- Job: gather water from a pool cleaner's two tubes into one swivelling hose spigot.
- Datum: the mouth face, on the middle axis; heights toward the hose, in millimetres.
- Below: a collar 89 × 53 meets the mouth. An ASA plate closes the chamber from 17 to 20 high, with ends of 18.8 radius at ±23.5 and 50.4 deep.
- Spigot: 38 outside, with a flange 48 × 3 on a washer 48 × 1.5. It must turn freely with 0.5 of end play.
- Nut: inside thread for 55 × 3, lower face at 72, inner shoulder at 81. It has notches 1.3 deep in its lower face, at a radius of 26.6, for locking.
- Strap: a barbed tongue, 11.5 × 3.5, enters from the mouth, centred 47.3 off the axis. Its barbs spread 14.4 and catch 19.3 up.
- Loads: 100 N hose pull; 0.2 bar suction, pulsing.
- Debris up to 15 passes through.
- Chlorine, sun; 30,000 a year.

The shape is a funnel from an oval mouth, 89.8 × 56.4 mm, to a round throat 50 mm across under the threaded neck, with walls thinning from about 3.7 mm at the shoulder above the mouth to 2.8 mm near the neck. Injection-moulded ASA suits the sun and cements to the plate.

The neck ends at 81 mm. Inside, a 48.6 mm recess is 5 mm deep; washer and flange fill 4.5 mm, so the nut can tighten on the neck and still leave the spigot 0.5 mm. A 2.5 mm ledge with a 38.6 mm bore carries the washer.

The thread is 0.9 mm deep and makes 1.75 turns. With about 0.7 mm of overlap it has some 209 mm² to take the 100 N, or 0.5 MPa. Pulsing could work the nut loose, so a tooth 1.3 mm high at the thread's foot clicks into its notches.

A loop 19 mm long at the mouth takes the strap. Its slot is about 11.8 mm wide at the top, so the 14.4 mm barbs catch on its end.

The model, in CadQuery:

```python
"""Head."""

import math
import cadquery as cq

WALL = 2.5
DRAFT = 0.6
TUBE_OFF = 23.5  # each tube's centre from the axis
TUBE_END = 452
CEMENT = 0.1  # gap a side in cemented seats
HEAD_START = 435
SHOULDER, NUT_START, NECK_END = 457, 507, 516
THREAD_D = 55
THREAD_PITCH = 3
THREAD_DEPTH = 0.9
THREAD_TURNS = 1.75
THREAD_START, THREAD_CREST = NUT_START + 2.4, 0.7
TOOTH_R, TOOTH_H, TOOTH_RAMP = 1.7, 1.3, 30  # the nut rides up it and clicks over it, so that the pulsing doesn't work it loose
HEAD_ROWS = [(HEAD_START, TUBE_OFF, 21.4, 28.2, 75), (SHOULDER, TUBE_OFF, 21.1, 27.9, 75), (469, 18.6, 21.8, 27.4, 66),
             (481, 12, 22.7, 26.7, 55), (493, 5, 23.7, 25.8, 45), (505, 0, 25, 25, 45)]
HEAD_BAND = (28, 0.8)  # half width and height of the band that runs out on its shoulder
HEAD_WALLS = (3.7, 3.6, 3.3, 3, 2.8)  # from the shoulder up
DECK_T = 3
DECK = (18.8, 25.2)  # radius of the ends and half depth of the socket plate
SPIGOT_D = 38
SPIGOT_FLANGE_D = 48
SPIGOT_FLANGE_T = 3
SWIVEL_PLAY, SWIVEL_END_PLAY, WASHER_T = 0.3, 0.5, 1.5
SPIGOT_SEAT = NECK_END - SWIVEL_END_PLAY - SPIGOT_FLANGE_T
WASHER_SEAT = SPIGOT_SEAT - WASHER_T
STRAP_T = 3.5
LOOP_L, LOOP_WALL, LOOP_PLAY = 19, 2.2, 0.3
STRAP_HIGH = 47.3
TONGUE_W = 11.5
TONGUE_PLAY = 0.15


def sin(angle):
    return math.sin(math.radians(angle))


def cos(angle):
    return math.cos(math.radians(angle))


def tan(angle):
    return math.tan(math.radians(angle))


DEEP = 70  # past the sides of the head


def lobed(z, upper, lower, r, depth, crease=None):
    """The section of the head, outside and in: a round lobe over each tube and an arched waist, which is tangent to them unless a crease's angle is given."""
    plane = cq.Workplane("XY", origin=(0, 0, z))
    if upper == lower == 0 and r == depth:
        return plane.transformed(rotate=(0, 0, crease)).circle(r).val()
    if crease is None:
        half = (upper + lower) / 2
        waist_r = (half**2 + depth**2 - r**2) / (2 * (depth - r))
        crease = math.degrees(math.atan((waist_r - depth) / half))
    left, right, y = -upper - r * cos(crease), lower + r * cos(crease), r * sin(crease)
    return (
        plane.moveTo(left, y)
        .threePointArc((-upper - r, 0), (left, -y))
        .threePointArc(((left + right) / 2, -depth), (right, -y))
        .threePointArc((lower + r, 0), (right, y))
        .threePointArc(((left + right) / 2, depth), (left, y))
        .close()
        .val()
    )


def oval(z, r, depth):
    """That section round both tubes."""
    return lobed(z, TUBE_OFF, TUBE_OFF, r, depth)


def head_section(row, wall=0.0, moved_to=None):
    station, off, r, depth, crease = row
    return lobed((moved_to or station) - HEAD_START, off, off, r - wall, depth - wall, crease)


def loft(sections, ruled=False):
    return cq.Workplane(obj=cq.Solid.makeLoft(sections, ruled))


def thread_ridge(z, root_r, crest_r):
    """The ridge of the swivel's right-hand thread, with 30 degree flanks and a drafted crest, sunk a little into its wall"""
    sunk = root_r + math.copysign(0.3, root_r - crest_r)
    crest, root = THREAD_CREST / 2, THREAD_CREST / 2 + abs(sunk - crest_r) * tan(30)
    helix = cq.Wire.makeHelix(THREAD_PITCH, THREAD_TURNS * THREAD_PITCH, root_r, center=cq.Vector(0, 0, z))
    return (
        cq.Workplane("XZ")
        .polyline([(sunk, z - root), (crest_r + crest * tan(3), z - crest), (crest_r - crest * tan(3), z + crest), (sunk, z + root)])
        .close()
        .sweep(cq.Workplane(obj=helix), isFrenet=True)
    )


def head_room():
    """Mouth, chamber and strap slot of the head, up to the ledge that carries the washer"""
    deck_top, ledge = TUBE_END + DECK_T - HEAD_START, WASHER_SEAT - WALL
    mouth = loft([oval(z, *[size + CEMENT + (deck_top - DECK_T - z) * tan(1) for size in DECK]) for z in (0, deck_top)], ruled=True)
    stations = [TUBE_END + DECK_T, *[row[0] for row in HEAD_ROWS[2:-1]], ledge]
    chamber = loft([head_section(*size) for size in zip(HEAD_ROWS[1:], HEAD_WALLS, stations)])
    opening = cq.Workplane("XY", origin=(0, 0, ledge - HEAD_START)).circle(SPIGOT_D / 2 + SWIVEL_PLAY).extrude(WALL)
    slot = (
        cq.Workplane("XY")
        .center(STRAP_HIGH, 0)
        .rect(STRAP_T + 2 * LOOP_PLAY + 0.3, TONGUE_W + 2 * (TONGUE_PLAY + LOOP_L * tan(DRAFT)))
        .extrude(LOOP_L, taper=DRAFT)
    )
    return mouth.union(chamber).union(opening).union(slot)


def make_head():
    neck, end, seat = HEAD_ROWS[-1][0] - HEAD_START, NECK_END - HEAD_START, WASHER_SEAT - HEAD_START
    bore_r, root_r = SPIGOT_FLANGE_D / 2 + SWIVEL_PLAY, THREAD_D / 2 - THREAD_DEPTH

    half, top = HEAD_BAND[0], HEAD_BAND[0] - neck / tan(88)
    band = loft(
        [head_section(row, wall) for row, wall in zip(HEAD_ROWS, (-HEAD_BAND[1], -HEAD_BAND[1] / 2, HEAD_BAND[1]))], ruled=True
    ).intersect(
        cq.Workplane("XZ").polyline([(-half, 0), (half, 0), (top, neck), (-top, neck)]).close().extrude(DEEP, both=True)
    )

    head = (
        loft([head_section(row) for row in HEAD_ROWS[:2]], ruled=True)
        .union(loft([head_section(row) for row in HEAD_ROWS[1:]]))
        .union(band)
    )

    # Threaded neck, with the seat of the swivel
    threaded_neck = (
        cq.Workplane("XZ")
        .polyline([(0, neck), (HEAD_ROWS[-1][2], neck), (root_r, NUT_START - HEAD_START), (root_r, end - 0.3), (root_r - 0.3, end),
                   (bore_r + 0.4, end), (bore_r + 0.1, end - 0.3), (bore_r, seat), (0, seat)])
        .close()
        .revolve(360, (0, 0, 0), (0, 1, 0))
    )
    tooth = cq.Solid.makeCone(TOOTH_R, TOOTH_R - TOOTH_H * tan(TOOTH_RAMP), TOOTH_H,
                              pnt=cq.Vector(0, -root_r, NUT_START - HEAD_START + 0.1))
    head = (
        head.union(threaded_neck)
        .union(thread_ridge(THREAD_START - HEAD_START, root_r, THREAD_D / 2))
        .union(cq.Workplane(obj=tooth))
    )

    # Loop for the strap
    loop = (
        cq.Workplane("XY")
        .center(STRAP_HIGH + STRAP_T / 2 + LOOP_PLAY + LOOP_WALL - TONGUE_W / 2, 0)
        .rect(TONGUE_W, TONGUE_W + 2 * (LOOP_PLAY + LOOP_WALL) + 0.6)
        .extrude(LOOP_L, taper=DRAFT)
    )
    return head.union(loop).cut(head_room())


result = make_head()
```
